This spring opens a 300 mm caliper and is also the only thing that holds its joint together.

- Two legs, 2.9 mm thick, rock edge to edge on a 5 mm roller. Datum: the roller's axis, y up.
- Each leg has a notch in its outer edge. The spring bears there at (±7.6, 1.9) with the tips closed and at (±5.5, 5.6) wide open.
- Pressing inward at these points must seat both legs and turn each outward with 250 to 1,000 N·mm at every opening.
- The legs end in horns that reach (±10.3, 13) when closed; go round them.
- It must not slide off the legs sideways.
- Room above the axis: 50 mm.
- Chips, dust, oil. Yearly need: 2,000.

A C-shaped band reaches round the horns and presses both notches at once. Its inner radius is 13.5 mm. The seats move only about 4 mm in all, so the band can be stiff: an estimated 50 N/mm. It is rolled 19° further than it sits, which leaves 9.4 mm between the seats when free. That gives about 290 N closed and 80 N wide open, while the lever grows from about 1.9 to 5.6 mm, so each leg gets some 450 to 820 N·mm.

Bending is greatest at the crown, so the band is 18.5 mm wide there and narrows to 9 mm at the ends. In 1.52 mm strip the crown sees 290 × 25.8 / 7.12 mm³ = 1,050 MPa, which calls for hardened spring steel.

A slot in each end, 3.1 mm wide and 0.8 mm deep, straddles the leg and stops it sliding off. The blank is laser cut flat, rolled, hardened, blackened and polished bright outside; plating could make it brittle.

CAD program (CadQuery, mm):

```python
"""Bow spring. Presses the notches together above the roller: this seats the legs and swings the tips apart.

Origin on the band's own axis, 15 mm above the roller's; y up.
Drawn sprung, as it sits with each leg 12.4 degrees from closed. It is made rolled 19 degrees further, 9.4 mm between the seats.
"""

from math import asin, cos, radians, sin, tan
import cadquery as cq

LEG_T = 2.9
NOTCH_X = 7.6
NOTCH_ROOT = (-0.1, 1.9)
OPENING = 12.4  # each leg, from closed
BOW_R, BOW_T = 13.5, 1.52
CROWN_W, END_W = 18.5, 9
SLOT_W, SLOT_DEPTH = LEG_T + 0.2, 0.8
SPRING_SEAT_X = NOTCH_X * cos(radians(OPENING)) - NOTCH_ROOT[1] * sin(radians(OPENING))
BOW_GAP = asin(SPRING_SEAT_X / BOW_R)  # half the angle between the floors of the slots, in radians
BOW_END = BOW_GAP - SLOT_DEPTH / BOW_R

crown, ends = BOW_R + BOW_T / 2, -(BOW_R + BOW_T / 2) * cos(BOW_END)


def wedge(half_angle, width):
    """Sector that opens towards -Y from the axis of the bow."""
    reach = 2 * crown
    x = reach * tan(half_angle)
    return cq.Workplane("XY").polyline([(0, 0), (-x, -reach), (x, -reach)]).close().extrude(width / 2, both=True)


# the band narrows from the crown to the ends
band = (
    cq.Workplane("YZ")
    .polyline([
        (-2 * crown, END_W / 2), (ends, END_W / 2), (crown, CROWN_W / 2), (2 * crown, CROWN_W / 2),
        (2 * crown, -CROWN_W / 2), (crown, -CROWN_W / 2), (ends, -END_W / 2), (-2 * crown, -END_W / 2),
    ])
    .close()
    .extrude(2 * crown, both=True)
)

result = (
    cq.Workplane("XY")
    .circle(BOW_R + BOW_T)
    .circle(BOW_R)
    .extrude(CROWN_W, both=True)
    .intersect(band)
    .cut(wedge(BOW_END, 2 * CROWN_W))
    .cut(wedge(BOW_GAP, SLOT_W))  # slots that straddle the legs
)
```
